Two upper rails of a small robot run rearward and end in the air above the lower frame. This part holds their ends, ties left to right, and carries the end of a wire aerial. Heights are from the underside of the lower rails.
- Upper and lower rails have outer faces 280 mm apart, with slots for M4 nuts centred at 10 and 110 mm.
- The top of a stop button is at 97 mm, almost below this part. A hand needs at least 50 mm of free height over it.
- The aerial and other leads are tied along the top.
- A sideways push of 30 N at the top, from handling, must not bend it.
- It must come off with a hex key.
- One is made a year.

The hand over the stop button sets the height. The crosspiece has its underside at 158 mm, 61 mm above the button.

A single strip, 20 mm wide and 3 mm thick, does the whole job. It is laser-cut from 5052 and bent twice to an inside radius of 4 mm, with the legs 280 mm apart inside so that they lie flat on the rails. Each leg has two 4.5 mm holes, 100 mm apart, for screws into the slots. It reaches almost to the underside of the lower rail.

The upper rails' ends hang on this part and are not counted on to hold it sideways, so the legs bend from the lower screws, about 150 mm below the top. A 30 N push gives each at most 15 × 150 = 2.25 N m. At the screw hole only 15.5 mm of width is left, and the stress is about 97 MPa. 5052-H32 yields at about 190 MPa, so the legs spring back. Four 4.5 mm holes along the top take the aerial's knot and ties.

The part in CadQuery (millimetres):

```python
"""Rear hoop. Drawn with z = 0 at its top, 161 mm above the underside of the lower rails.

The heights among the constants are from the floor, which is 105 mm below that underside.
"""

import cadquery as cq

CLEAR = {2: 2.4, 2.5: 2.9, 3: 3.4, 4: 4.5, 5: 5.5}  # ISO 273 clearance holes
RAIL = 20
FRAME_W = 280
FRAME_TOP = 125
RAIL_Z = FRAME_TOP - RAIL / 2
POST_H = 100
UPPER_TOP = FRAME_TOP + POST_H
UPPER_Z = UPPER_TOP - RAIL / 2
HOOP_TOP = 266
HOOP_T = 3
HOOP_W = 20
HOOP_FOOT = 106
HOOP_TIES, HOOP_BEND = (-105, -35, 35, 105), 4


def arch(width, height, radius):
    """A block that stands on the hoop's feet, with its two upper corners rounded."""
    return (
        cq.Workplane("XY", origin=(0, 0, HOOP_FOOT - HOOP_TOP))
        .box(width, HOOP_W, height, centered=(True, True, False))
        .edges("|Y and >Z")
        .fillet(radius)
    )


HOOP_H = HOOP_TOP - HOOP_FOOT
HOOP_SCREWS = [(0, z - HOOP_TOP) for z in (RAIL_Z, UPPER_Z)]

hoop = arch(FRAME_W + 2 * HOOP_T, HOOP_H, HOOP_BEND + HOOP_T).cut(
    arch(FRAME_W, HOOP_H - HOOP_T, HOOP_BEND)
)

# each screw hole runs through both legs
screw_holes = (
    cq.Workplane("YZ")
    .pushPoints(HOOP_SCREWS)
    .circle(CLEAR[4] / 2)
    .extrude(FRAME_W / 2 + HOOP_T, both=True)
)
tie_holes = (
    cq.Workplane("XY")
    .pushPoints([(x, 0) for x in HOOP_TIES])
    .circle(CLEAR[4] / 2)
    .extrude(-HOOP_T)
)

result = hoop.cut(screw_holes).cut(tie_holes)
```
